Two jaws of an air gripper slide in this piece, which sits on a housing 33 x 22.5 mm in plan. Measured from the centre of its underside, M3 x 8 socket screws come at x = ±13.5 mm and 3 mm dowels, standing 2.5 mm proud, at (-11, 7.5) and (11, -7.5); each jaw has a foot 16.8 mm long, 14.2 wide and 7.46 high under a neck 7.96 wide, its post starts 15.5 mm up, and its outer end reaches x = 21.5; a wedge 13.96 x 7.6 mm rises and sinks through the middle and pushes sideways with up to 200 N. One jaw may carry 175 N along its travel, 20 mm above the top face, at two cycles a second on grease, and 1,500 guides are needed a year.

Hard jaws running all shift call for a hard slide, so this is 16MnCr5, milled from square bar, case-hardened, ground in the slot, at the window's ends and on both faces, then phosphated.

The T-slot is 14.4 x 7.5 mm with an 8 mm neck, which leaves 0.04 mm at foot height and neck. The worst jaw load, 175 N up to 29 mm above the wedge's push, puts some 450 N on the 3 mm lips, or about 16 MPa over a third of the foot. The 5 mm floor sinks the screw heads 0.2 mm below the grease relief, so the jaws pass over them.

The window is 14 mm long, and its ends guide the wedge. It is 11 mm wide because its 1.6 mm corner radii then still leave 7.8 mm of flat for the 7.6 mm wedge. At 44 mm long, the guide supports the jaws fully when open. The dowel holes are 3.05 mm, to allow for growth in the quench.

The model, in FreeCAD:

```python
"""Guide."""

from math import radians, tan
import FreeCAD as App
import Part
from FreeCAD import Vector

LEAD_IN = 0.3
DRILL_POINT = 140
BODY_W = 22.5
REAM_STOCK, REAM_RUN_OUT = 0.2, 0.6  # the pilot of a blind reamed hole is so much smaller and deeper
GUIDE_L, GUIDE_W, GUIDE_H = 44, BODY_W, 15.5
GUIDE_BEVEL, GUIDE_CORNER, GUIDE_EDGE = 3.5, 0.7, 0.5
FLOOR_T, SLOT_W, SLOT_H, NECK_W = 5, 14.4, 7.5, 8
SLOT_LEAD, RELIEF, LIP_EDGE, LIP_TOP_EDGE = 0.5, 0.2, 0.3, 0.2
WINDOW_L, WINDOW_W, WINDOW_R = 14, 11, 1.6  # its ends guide the wedge
SCREW_X = 13.5
SCREW_CLEAR_D, SCREW_BORE_D, SCREW_SEAT = 3.4, 6, 1.6  # for ISO 4762 M3
DOWEL_X = 11
DOWEL_Y = 7.5
DOWEL_SLIP_D = 3.05
DOWEL_SLIP_DEPTH = 2.8
JAW_H = GUIDE_H - FLOOR_T
SCREWS = [(-SCREW_X, 0), (SCREW_X, 0)]
DOWELS = [(-DOWEL_X, DOWEL_Y), (DOWEL_X, -DOWEL_Y)]


def point_length(d):
    return d / 2 / tan(radians(DRILL_POINT / 2))


def blind_hole(d, depth, pilot_d=None, pilot_depth=None, sink_d=None):
    """What a blind hole takes out, from z = 0 down: countersink, finished size, pilot and drill point."""
    pilot_d, pilot_depth = pilot_d or d, pilot_depth or depth
    point = point_length(pilot_d)
    hole = Part.makeCylinder(d / 2, depth, Vector(0, 0, -depth))
    hole = hole.fuse(Part.makeCylinder(pilot_d / 2, pilot_depth, Vector(0, 0, -pilot_depth)))
    hole = hole.fuse(Part.makeCone(0, pilot_d / 2, point, Vector(0, 0, -pilot_depth - point)))
    if sink_d:
        sink = (sink_d - d) / 2
        hole = hole.fuse(Part.makeCone(d / 2, sink_d / 2, sink, Vector(0, 0, -sink)))
    return hole.removeSplitter()


def reamed_hole(d, depth):
    return blind_hole(d, depth, round(d - REAM_STOCK, 1), depth + REAM_RUN_OUT, d + 2 * LEAD_IN)


def circles(part, d, *heights):
    """The round edges of diameter d at these heights."""
    return [e for e in part.Edges if isinstance(e.Curve, Part.Circle) and abs(2 * e.Curve.Radius - d) < 1e-4 and any(abs(e.Curve.Center.z - z) < 1e-4 for z in heights)]


def uprights(box):
    """The vertical edges of a box."""
    return [e for e in box.Edges if e.BoundBox.ZLength > 1e-3]


def prism(points, along):
    """The closed outline through these points, extruded."""
    points = [Vector(*p) for p in points]
    return Part.Face(Part.makePolygon(points + points[:1])).extrude(along)


def slot_plan(width, z):
    """The T-slot from above at one of its widths, flared at both mouths."""
    x, y = GUIDE_L / 2, width / 2
    side = [(-x, -y - SLOT_LEAD), (SLOT_LEAD - x, -y), (x - SLOT_LEAD, -y), (x, -y - SLOT_LEAD)]
    return [(u, v, z) for u, v in side + [(-u, -v) for u, v in side]]


guide = Part.makeBox(GUIDE_L, GUIDE_W, GUIDE_H, Vector(-GUIDE_L / 2, -GUIDE_W / 2, 0))
guide = guide.makeChamfer(GUIDE_CORNER, uprights(guide))
guide = guide.makeChamfer(GUIDE_EDGE, [e for e in guide.Edges if e.CenterOfMass.z > GUIDE_H - 1e-4])

# Bevels under the overhanging ends
for side in (-1, 1):
    end, y = side * GUIDE_L / 2, -GUIDE_W / 2
    bevel = [(end - side * GUIDE_BEVEL, y, 0), (end, y, 0), (end, y, GUIDE_BEVEL)]
    guide = guide.cut(prism(bevel, Vector(0, GUIDE_W, 0)))

# T-slot; the neck runs on into the floor as a grease relief
guide = guide.cut(prism(slot_plan(SLOT_W, FLOOR_T), Vector(0, 0, SLOT_H)))
guide = guide.cut(prism(slot_plan(NECK_W, FLOOR_T - RELIEF), Vector(0, 0, JAW_H + RELIEF)))

# Chamfers along the top of the lips
x, wide, narrow = -GUIDE_L / 2, NECK_W / 2 + LIP_TOP_EDGE, NECK_W / 2 - LIP_TOP_EDGE
low, high = GUIDE_H - 2 * LIP_TOP_EDGE, GUIDE_H
lips = [(x, -narrow, low), (x, narrow, low), (x, wide, high), (x, -wide, high)]
guide = guide.cut(prism(lips, Vector(GUIDE_L, 0, 0)))

# Chamfers under the lips clear the root that grinding leaves on the jaws' necks
wide, narrow = NECK_W / 2 + LIP_EDGE, NECK_W / 2 - LIP_EDGE
low, high = FLOOR_T + SLOT_H, FLOOR_T + SLOT_H + 2 * LIP_EDGE
lips = [(x, -wide, low), (x, wide, low), (x, narrow, high), (x, -narrow, high)]
guide = guide.cut(prism(lips, Vector(GUIDE_L, 0, 0)))

# Window that the wedge slides in, screw seats and dowel holes
window = Part.makeBox(WINDOW_L, WINDOW_W, FLOOR_T, Vector(-WINDOW_L / 2, -WINDOW_W / 2, 0))
window = window.makeFillet(WINDOW_R, uprights(window))
guide = guide.cut(window).removeSplitter()
rim = []
for e in guide.Edges:
    c = e.CenterOfMass
    if abs(c.z) < 1e-4 and abs(c.x) < WINDOW_L / 2 + 1e-4 and abs(c.y) < WINDOW_W / 2 + 1e-4:
        rim.append(e)
guide = guide.makeChamfer(LEAD_IN, rim)
for x, y in SCREWS:
    guide = guide.cut(Part.makeCylinder(SCREW_CLEAR_D / 2, FLOOR_T, Vector(x, y, 0)))
    guide = guide.cut(Part.makeCylinder(SCREW_BORE_D / 2, FLOOR_T - SCREW_SEAT, Vector(x, y, SCREW_SEAT)))
guide = guide.makeChamfer(LEAD_IN, circles(guide, SCREW_BORE_D, FLOOR_T - RELIEF))
dowel_hole = reamed_hole(DOWEL_SLIP_D, DOWEL_SLIP_DEPTH).rotated(Vector(0, 0, 0), Vector(1, 0, 0), 180)
for x, y in DOWELS:
    guide = guide.cut(dowel_hole.translated(Vector(x, y, 0)))

result = guide.removeSplitter()
Part.show(result)
```
